A 15 kg spool of welding wire turns on a fixed 50 mm spindle at the side of a robot, and this plate ties the spindle to the reel stand. Behind it lie two steel sheets, 10 mm together, with clearance holes for three M8 bolts on a 72 mm circle and a central M12 bolt that pulls the spindle against the plate's front; a felt brake ring, 50.5 mm inside and 74 mm outside, is glued to that front, and the spool's middle is 55.5 mm ahead of it. The spool's cover leaves an opening of 100 mm round the plate, swinging of the robot may double the load, and 1,500 are needed a year.

The M8 bolts come from behind and must end inside the plate, because the felt lies over part of their circle. A 20 mm bolt through 10 mm of sheet leaves 10 mm for the thread. At 12 mm thick, the plate takes all of it and keeps the bolt's end 2 mm below the felt. The threads run right through, which is easier to tap than blind holes.

The disc is 96 mm across: 8 mm of metal stays outside the threads, and the cover clears it by 2 mm. A 13.5 mm hole in the middle passes the spindle's bolt.

The doubled load is 294 N, 67.5 mm ahead of the plate's rear face, or 20 N m. Shared by three bolts on a 36 mm radius, it adds at most 20,000 / (1.5 × 36) = 370 N to one of them.

So plain S235 is enough. The disc and its centre hole are cut by laser, the three threads are drilled and tapped in a jig, and the plate is painted.

The part in FreeCAD (millimetres):

```python
"""Reel hub plate."""

import math
import FreeCAD as App
import Part
from FreeCAD import Vector


def sin(degrees):
    return math.sin(math.radians(degrees))


def cos(degrees):
    return math.cos(math.radians(degrees))


def polar(radius, angle, centre=(0, 0)):
    return centre[0] + radius * cos(angle), centre[1] + radius * sin(angle)


def circle_of(count, diameter, start=0, centre=(0, 0)):
    return [polar(diameter / 2, start + 360 * k / count, centre) for k in range(count)]


HUB_PLATE, HUB_PLATE_THICK = 96, 12
HUB_BOLTS = circle_of(3, 72, -90)
HUB_BOLT_SIZE = 8
SPINDLE_BOLT_CLEAR = 13.5

hub = Part.makeCylinder(HUB_PLATE / 2, HUB_PLATE_THICK)
holes = [Part.makeCylinder(SPINDLE_BOLT_CLEAR / 2, HUB_PLATE_THICK)]
holes += [Part.makeCylinder(HUB_BOLT_SIZE / 2, HUB_PLATE_THICK, Vector(x, y, 0)) for x, y in HUB_BOLTS]

result = hub.cut(holes)
Part.show(result)
```
